Four 6 mm arms of a small quadcopter are clamped under this plate; electronics and camera sit on it. Datum: midway between the motors, y aft, heights from the plate's top face.

Requirements:
- M3 screws come up from below at (±39, -80), (±15.25, -57.75), (±15.25, -27.25), (±15.25, -14.5) and (±33, 6.5). They must tighten without a tool above. The heaviest loaded one pulls with about 82 N.
- M3 posts stand at (±17.5, -122.5), (±10, -87.5) and (±10, -3).
- A camera, 19 mm square, pivots at y = -126, 10 mm up. It reaches 7 mm behind its pivot and tilts from level to 40° up.
- Two 2.5 mm camera cheeks, inner faces at x = ±12, have tabs at y = -115 to -108.5.
- A capacitor, 10 mm across, lies from y = -20.5 to -0.5, its axis 2.2 mm below the top face; its legs turn up at y = -23.2.
- No carbon-fibre sheet; 12,000 a year.

Screws from below need threads that can't turn. Ten 4.5 mm holes take knurled press nuts from above, 0.08 mm larger than the hole. The nut's flange carries the pull and the knurl only stops it turning; 82 N on an M3 core of 5 mm² is 16 MPa. The plate is 3 mm phenolic laminate, drilled and routed, which is deeper than the nut's 2.8 mm shank.

The nose forks round the camera. Its lower rear edge swings on a radius of 11.8 mm, so it dips 1.8 mm into the plate, and the 21.6 mm fork, with its rounded rear corners, leaves at least 0.6 mm on each side.

A window of 11.6 x 28 mm lets the capacitor sink through with 0.8 mm at each flank and room for its legs. The cheeks' tabs get slots with 0.1 mm of play all round and a 1.5 mm drilled relief at each corner, because a round cutter leaves no square one. Five small holes lie behind the camera.

The model, in CadQuery:

```python
"""Middle plate. Its underside is z = 0; the top face, from which the brief counts heights, is z = 3."""

import cadquery as cq

MIDDLE_T = 3
CHEEK_T = 2.5
M3_CLEAR = 3.2
NOSE_POST = (17.5, -122.5)
FRONT_POST = (10, -87.5)
REAR_POST = (10, -3)
STACK_Y, STACK_PITCH = -42.5, 30.5  # 30.5 x 30.5 flight stack
FRONT_STACK, REAR_STACK = [(STACK_PITCH / 2, STACK_Y + s * STACK_PITCH / 2) for s in (-1, 1)]
FRONT_BOLT, REAR_BOLT, ROOT_BOLT = (39, -80), (33, 6.5), (STACK_PITCH / 2, -14.5)
NUTS = [FRONT_BOLT, FRONT_STACK, REAR_STACK, ROOT_BOLT, REAR_BOLT]
NUT_SHANK = 4.5
LOBES = [(42, -89, 5), (47.5, -82, 5), (43.5, -73.5, 5), (19.5, -68.5, 12), (19.5, -19, 10), (42, 4.5, 5), (40, 12.5, 5), (32, 14, 5)]
MIDDLE_EDGE = [(10.8, -114.8, 8), (10.8, -126.3, 1), (21.5, -126.3, 3.5), (21.5, -120, 3), (18.5, -118, 2), (18.5, -85, 6), *LOBES, (19, 2, 3), (14, 6, 3)]
NOSE_HOLES = [((0, -103.5), 4), ((5, -97), 2), ((12.8, -100.5), 2)]
CAPACITOR_WINDOW = (11.6, 28, -12.5)  # width, length, y of its middle
CHEEK_X, TAB_PLAY, RELIEF_D = 12, 0.2, 1.5
LOWER_TABS = [(-115, -108.5)]


def both(points):
    """Each place on the left, then its twin on the right."""
    return [(s * x, y) for x, y in points for s in (1, -1)]


def whole(half):
    """A symmetric outline from the corners of its left half."""
    return [*half, *((-x, y, r) for x, y, r in reversed(half) if x)]


def outline(corners):
    """A sketch from corners (x, y, radius)."""
    points = [c[:2] for c in corners]
    sketch = cq.Sketch().polygon([*points, points[0]])
    for x, y, r in corners:
        sketch.reset().vertices(cq.selectors.NearestToPointSelector((x, y, 0))).fillet(r)
    return sketch.reset()


def tab_slots(body, tabs):
    """For the cheeks' tabs, with a drilled relief at each corner."""
    for y0, y1 in tabs:
        centres = both([(CHEEK_X + CHEEK_T / 2, (y0 + y1) / 2)])
        size = (CHEEK_T + TAB_PLAY, y1 - y0 + TAB_PLAY)
        slots = cq.Workplane("XY").pushPoints(centres).rect(*size).extrude(MIDDLE_T)
        reliefs = (
            cq.Workplane("XY")
            .pushPoints(centres)
            .rect(*size, forConstruction=True)
            .vertices()
            .circle(RELIEF_D / 2)
            .extrude(MIDDLE_T)
        )
        body = body.cut(slots).cut(reliefs)
    return body


width, length, y = CAPACITOR_WINDOW
window = (
    cq.Workplane("XY", origin=(0, y, 0))
    .rect(width, length)
    .extrude(MIDDLE_T)
    .edges("|Z")
    .fillet(1.6)
)

part = (
    cq.Workplane("XY")
    .placeSketch(outline(whole(MIDDLE_EDGE)))
    .extrude(MIDDLE_T)
    .pushPoints(both([NOSE_POST, FRONT_POST, REAR_POST]))
    .circle(M3_CLEAR / 2)
    .cutBlind(MIDDLE_T)
    .pushPoints(both(NUTS))
    .circle(NUT_SHANK / 2)
    .cutBlind(MIDDLE_T)
)
for at, d in NOSE_HOLES:
    part = part.pushPoints(list(set(both([at])))).circle(d / 2).cutBlind(MIDDLE_T)

result = tab_slots(part.cut(window), LOWER_TABS)
```
